A robot's floor track stands on cross plates, and five per track must also level it on uneven concrete. Please design that plate; we need 600 a year.

Datum is the middle of its top, x along the track. Two beams, 160 wide, are welded on at y ±265. At y ±397 an M20 jack screw passes down to the floor, through a threaded pad 44 x 56 that is welded on top. Beside each pad, gussets 12 thick stand at x ±74, from the beam out to y ±433. Each end is held by two M16 bonded anchors.

M6 screws hold a cover support at y −140 and −45, at x 0 on inner plates and x +70 or −70 on end ones, and a cable tray at x 0, y 16 and 160. One plate should serve everywhere. The arm can lift one end with 27 kN. The plate is grouted underneath.

This is a flat plate with holes, so it is plasma-cut from S235, which welds well, then drilled and tapped in a jig. It measures 180 x 880 x 20, enough to carry the gussets' full length.

The thickness follows from the uplift. From anchor to beam is 60 mm, so 27 kN bends the plate with 1.6 kNm. Across 180 x 20 that is 135 MPa, even if the gussets did nothing.

The jack screws pass through 26 mm holes with room to spare. The 18 mm anchor holes lie at x ±45, midway between pad and gusset, so that a nut and a spanner fit. At y ±405 they keep 26 mm of plate to the end.

All M6 threads go right through the 20 mm. The support's threads are repeated at x −70, 0 and +70, so the same plate fits the middle and both ends of the track.

The model, in build123d:

```python
"""Jack sleeper. The origin is the middle of its underside, z up; the brief's datum, the middle of its top, is at z 20."""

from dataclasses import dataclass, replace
from build123d import *

UP = (0, 0, 1)
COARSE = {3: 0.5, 4: 0.7, 5: 0.8, 6: 1, 8: 1.25, 10: 1.5, 12: 1.75, 16: 2, 20: 2.5, 24: 3}


@dataclass(frozen=True)
class Holes:
    """Like holes. points: their mouths; way: out of the metal; sink: a counterbore's diameter and depth."""
    points: list
    way: tuple
    d: float
    depth: float
    through: bool = False
    pitch: float = 0
    sink: tuple = (0, 0)
    reamed: bool = False

    @property
    def core(self):
        return round(self.d - self.pitch + 0.01, 1) if self.pitch else self.d

    @property
    def drilled(self):
        return self.depth if self.through else self.depth + 2 * self.pitch + self.reamed

    def at(self, place):
        way = (place * Pos(self.way)).position - place.position
        return replace(self, points=[tuple((place * Pos(p)).position) for p in self.points], way=tuple(way))

    def seats(self, lift=0):
        return [Plane(p, z_dir=self.way).offset(lift - self.sink[1]).location for p in self.points]


def grid(xs, ys, zs):
    return [(x, y, z) for x in xs for y in ys for z in zs]


def both(size, about=0):
    return about - size, about + size


def clear(points, way, d, depth, sink=(0, 0)):
    return Holes(points, way, d, depth, True, sink=sink)


def tapped(points, way, d, depth, through=False, pitch=0):
    return Holes(points, way, d, depth, through, pitch or COARSE[d])


TRACK_HALF = 2000
FOOT_X = [-1895, *range(-1500, 2000, 500), 1895]
SLEEPER_W, SLEEPER_L, SLEEPER_T, ANCHOR_Y = 180, 880, 20, 397
ANCHOR_HOLES = clear(grid([0], both(ANCHOR_Y), [SLEEPER_T]), UP, 26, SLEEPER_T)
JACK_ANCHOR_HOLES = clear(grid(both(45), both(ANCHOR_Y + 8), [SLEEPER_T]), UP, 18, SLEEPER_T)  # beside the jack screws
COVER_PITCH = 1000
STRIP_W = 70
JOINT_X = [STRIP_W / 2 - TRACK_HALF, -COVER_PITCH, 0, COVER_PITCH, TRACK_HALF - STRIP_W / 2]
SUPPORT_SCREW_Y = (-140, -45)
CHAIN_Y = 88
CHAIN_SCREW_Y = both(72)
TRAY_SCREW_Y = [CHAIN_Y + y for y in CHAIN_SCREW_Y]
SLEEPER_THREADS = tapped(grid([0, *both(JOINT_X[-1] - FOOT_X[-1])], SUPPORT_SCREW_Y, [SLEEPER_T])
                         + grid([0], TRAY_SCREW_Y, [SLEEPER_T]), UP, 6, SLEEPER_T, True)


def outline(corners, plane=Plane.XY):
    """A sketch through corners (x, y) or (x, y, radius)."""
    with BuildSketch(plane) as sketch:
        Polygon(*[c[:2] for c in corners], align=None)
        for x, y, radius in (c for c in corners if any(c[2:])):
            fillet(sketch.vertices().sort_by_distance((x, y, 0))[0], radius)
    return sketch.sketch


def panel(x, y, width, height, radius, plane=Plane.XY):
    with BuildSketch(plane) as sketch:
        with Locations((x, y)):
            RectangleRounded(width, height, radius)
    return sketch.sketch


def ring(corners):
    with BuildPart() as part:
        revolve(outline(corners, Plane.XZ), Axis.Z)
    return part.part


def cut_round(holes, corners):
    tool = ring(corners)
    with Locations(*holes.seats(holes.sink[1])):
        add(tool, mode=Mode.SUBTRACT)


def drill(*sets):
    """Drilled, counterbored, reamed and tapped holes."""
    for holes in sets:
        r, core, (sink_d, sink_depth) = holes.d / 2, holes.core / 2, holes.sink
        mouth = [(sink_d / 2, 1), (sink_d / 2, -sink_depth), (r, -sink_depth)] if sink_d else [(r, 0)]
        if holes.pitch and not holes.through:
            end = [(r, -holes.depth), (core, -holes.depth), (core, -holes.drilled), (0, -holes.drilled)]
        else:
            end = [(r, -holes.drilled), (0, -holes.drilled)]
        cut_round(holes, [(0, mouth[0][1]), *mouth, *end])


def make_sleeper():
    with BuildPart() as part:
        extrude(panel(0, 0, SLEEPER_W, SLEEPER_L, 12), SLEEPER_T)
        drill(ANCHOR_HOLES, SLEEPER_THREADS)
    return part.part


with BuildPart() as part:
    add(make_sleeper())
    drill(JACK_ANCHOR_HOLES)

result = part.part
```
